A rail trolley rides on one rail and leans lightly on the other through this roller. Datum: the inner side of the far rail's head at nominal gauge, positive outward.

- The rail head is 73 wide; in curves it lies up to 30 further out.
- The roller must stop the arm drifting outward, by bearing on the head's inner side, with a few millimetres of play.
- Axis 28 above the rail top.
- Fixed axle: 12 mm journal with its shoulder at -5.5, and a 20 mm collar that ends 8 inboard of the shoulder. An M10 locknut, 16 across flats, with a 20 mm washer clamps the stack; the axle's tip is at 103.5.
- Two bearings 12 x 28 x 8 with a 16 mm spacer, 64 long, between them; the first sits on the shoulder.
- Load up to 80 N down; 150 N along the track in a snag.
- Non-conducting, weatherproof; 200 a year.

Cast nylon insulates and needs no mould at 200 a year. The axis height gives a 56 mm tread. In the widest curve the head's outer edge is 103 from the datum, so the tread runs on to 122.5, less a small chamfer.

A single flange, 96 in diameter and 12 thick at its root, runs inside the rail with 2.5 mm of play. It tapers towards its rim.

The bearings press into 27.9 seats with circlip grooves, and straddle the middle of the rail head. One can float 0.6 both ways as the nylon swells. A shallow recess in the flange's face clears the axle's collar. At the far end I open the bore to 30: the second bearing passes through it, a socket reaches the nut, and the whole axle end stays inside the roller. The tread, flange and far seat are turned first, the near seat then in soft jaws.

CAD program (build123d, mm):

```python
"""Roller. Its axis is z, which points outward; z = 0 is the flange's inboard face, 14.5 inboard of the brief's datum."""

from build123d import *

Z = Vector(0, 0, 1)
FLANGE_DEPTH = 20
WHEEL_W = 92
BEARING_W = 8
SEAT_D = 27.9
SHOULDER_D = 23
BEARING_SUNK = 6
HUB_BORE = 18  # it keeps the long spacer within 1 of the axis until the axle picks it up
CLIP_GROOVE_D = 29.4
CLIP_GROOVE_W = 1.3
FLOAT = 0.6  # one bearing of each hub is free so far both ways, as nylon swells and shrinks
ROLLER_D = 56
ROLLER_L = 137
ROLLER_FLANGE = 12
ROD_Z = ROLLER_D / 2 + FLANGE_DEPTH
ROLLER_DISH_D, ROLLER_DISH, NUT_BORE = 44, 3, 30


def outline(corners):
    """A flat face through corners (x, y) or (x, y, radius)."""
    face = Face(Wire.make_polygon([c[:2] for c in corners]))
    for x, y, r in (c for c in corners if len(c) == 3):
        face = face.fillet_2d(r, [face.vertices().sort_by_distance((x, y, 0))[0]])
    return face


def turned(corners):
    """The body of a half section (radius, z) about z."""
    with BuildPart() as part:
        with BuildSketch(Plane.XZ):
            add(outline(corners))
        revolve(axis=Axis.Z)
    return part.part


def bore(start, way, d, depth):
    return Solid.make_cylinder(d / 2, depth, Plane(origin=start, z_dir=way))


def bearing_seat(face, way):
    """A seat with its lead-in, from a face inward, that way along z. The upper bearing of a hub is the one that floats."""
    shoulder = face + way * (BEARING_SUNK + BEARING_W + FLOAT * (way < 0))
    return [(SEAT_D / 2 + 0.5, face), (SEAT_D / 2, face + way * 0.5), (SEAT_D / 2, shoulder), (SHOULDER_D / 2, shoulder),
            (HUB_BORE / 2, shoulder + way * (SHOULDER_D - HUB_BORE) / 2)]


def clip_groove(face, way):
    """The z of the inner and the outer flank of that seat's circlip groove."""
    inner = face + way * (BEARING_SUNK - FLOAT * (way < 0))
    return inner, inner - way * CLIP_GROOVE_W


def clip_grooves(low, high):
    return [bore((0, 0, min(clip_groove(face, way))), Z, CLIP_GROOVE_D, CLIP_GROOVE_W) for face, way in ((low, 1), (high, -1))]


ROLLER_SEAT = ROLLER_DISH + WHEEL_W
ROLLER_OUTSIDE = [(ROLLER_D / 2 - 2, ROLLER_L), (ROLLER_D / 2, ROLLER_L - 2), (ROLLER_D / 2, ROLLER_FLANGE, 3),
                  (ROD_Z, ROLLER_FLANGE - 3, 1.5), (ROD_Z, 1), (ROD_Z - 1, 0)]
ROLLER_NEAR_BORE = [(ROLLER_DISH_D / 2 + 1, 0), (ROLLER_DISH_D / 2, 1), (ROLLER_DISH_D / 2, ROLLER_DISH), *bearing_seat(ROLLER_DISH, 1)]
ROLLER_FAR_BORE = [(NUT_BORE / 2 + 1, ROLLER_L), (NUT_BORE / 2, ROLLER_L - 1), (NUT_BORE / 2, ROLLER_SEAT + 1), (SEAT_D / 2, ROLLER_SEAT),
                   *bearing_seat(ROLLER_SEAT, -1)[2:]]

with BuildPart() as roller:
    add(turned([*ROLLER_OUTSIDE, *ROLLER_NEAR_BORE, *ROLLER_FAR_BORE[::-1]]))
    add(clip_grooves(ROLLER_DISH, ROLLER_SEAT), mode=Mode.SUBTRACT)

result = roller.part
```
